A mobile lab robot of 228 kg rolls on four mecanum wheels. This part joins each wheel to its gearmotor and keeps wheel loads off the gearbox. Distances run outward from the axle's end face.

- Gearmotor shaft: 14 mm diameter, ends at 32; key 5 mm wide, its top 9 mm from the axis. The gearbox pilot ends at 3.
- Two 6005 bearings (25 × 47 × 12) at 14 to 26 and 58 to 70. The housing is 42 mm in bore between them.
- Wheel: seats at 82, its middle at 88; 12 mm web with a 30 mm bore and five holes for M6 on a 46 mm circle.
- Torque 22 N m lasting, 60 N m peak.
- Up to 1 kN wheel load, with 600 N sideways at the floor, 100 mm below the axis.
- The wheel comes off without disturbing the bearings.
- 80 a year.

Everything here is concentric, so the shaft is turned from C45, then reamed, broached and tapped.

The 25 mm journal ends in a 30 mm shoulder against the outer bearing. A circlip groove behind the inner bearing holds the shaft the other way. The 14 mm bore takes the motor shaft. Beyond 34 mm it opens to 19.5 mm, just clear of the keyway's corners, so the broach passes right through.

That relief leaves a wall of 2.75 mm, and the worst bending falls there, at the outer bearing: 1 kN × 24 mm plus 600 N × 100 mm is 84 N m, or 87 MPa. The 60 N m of torque adds 31 MPa of shear. C45 carries both with ease as a steady load, but the bending reverses at each turn, and a sharp inner corner at the shoulder would at least treble its peak, to 261 MPa, against some 240 MPa that C45 stands without end. So that corner has a radius of 0.5 mm, which clears the bearing's own 0.6 mm corner. Even then the notch about doubles the bending, to 174 MPa.

A 60 mm flange, 10 mm thick, has five M6 threads right through. A 4 mm pilot centres the wheel, so the screws need not.

The model, in OpenSCAD:

```openscad
// Wheel shaft.

$fn = 96;

HUB_LONG = 70;
HUB_BEARING = 25;
HUB_INNER_AT = 14;

GEARMOTOR_SHAFT = 14;
GEARMOTOR_SHAFT_LONG = 32;
GEARMOTOR_KEY = 5;

SPINDLE_START = 6;
SPINDLE_FLANGE = 60;
SPINDLE_FACE = 82;
SPINDLE_PILOT = 30;
SPINDLE_PCD = 46;
SPINDLE_RELIEF = 19.5;
SPINDLE_GROOVE = [23.9, 1.3];
SPINDLE_HOLES = 5;
SPINDLE_TAP = 6;

FIT = 0.04;
K5 = 0.01;
LEAD_IN = 0.5;
KEYWAY_TO = GEARMOTOR_SHAFT / 2 + 2.3;  // DIN 6885

seat_r = (HUB_BEARING + K5) / 2;
seat_chamfer = 1;
seat_fillet = 0.5;  // clears the bearing's own corner of 0.6
pilot_r = (SPINDLE_PILOT - FIT) / 2;
pilot_end = SPINDLE_FACE + 4;
flange_back = HUB_LONG + 2;
eps = 0.01;

module spindle_profile() {
    polygon(concat(
        [
            [GEARMOTOR_SHAFT / 2, SPINDLE_START + LEAD_IN],
            [GEARMOTOR_SHAFT / 2 + LEAD_IN, SPINDLE_START],
            [seat_r - seat_chamfer, SPINDLE_START],
            [seat_r, SPINDLE_START + seat_chamfer]
        ],
        [for (a = [180:-15:90])
            [seat_r + seat_fillet * (1 + cos(a)), HUB_LONG - seat_fillet * (1 - sin(a))]],
        [
            [SPINDLE_PILOT / 2, HUB_LONG],
            [SPINDLE_PILOT / 2, flange_back],
            [SPINDLE_FLANGE / 2, flange_back],
            [SPINDLE_FLANGE / 2, SPINDLE_FACE - LEAD_IN],
            [SPINDLE_FLANGE / 2 - LEAD_IN, SPINDLE_FACE],
            [pilot_r, SPINDLE_FACE],
            [pilot_r, pilot_end - LEAD_IN],
            [pilot_r - LEAD_IN, pilot_end],
            [SPINDLE_RELIEF / 2, pilot_end],
            [SPINDLE_RELIEF / 2, GEARMOTOR_SHAFT_LONG + 2],
            [GEARMOTOR_SHAFT / 2, GEARMOTOR_SHAFT_LONG + 2]
        ]
    ));
}

module ring(outer, inner, z0, z1) {
    rotate_extrude()
        translate([inner / 2, z0])
            square([(outer - inner) / 2, z1 - z0]);
}

module shaft() {
    difference() {
        rotate_extrude() spindle_profile();

        // DIN 471
        ring(SPINDLE_PILOT, SPINDLE_GROOVE[0], HUB_INNER_AT - SPINDLE_GROOVE[1], HUB_INNER_AT);

        // Keyway
        translate([0, -GEARMOTOR_KEY / 2, 0])
            cube([KEYWAY_TO, GEARMOTOR_KEY, SPINDLE_FACE]);

        // Tapped holes through the flange
        for (k = [0:SPINDLE_HOLES - 1])
            rotate([0, 0, 360 * k / SPINDLE_HOLES])
                translate([SPINDLE_PCD / 2, 0, flange_back - eps])
                    cylinder(d = SPINDLE_TAP, h = SPINDLE_FACE - flange_back + 2 * eps);
    }
}

shaft();
```
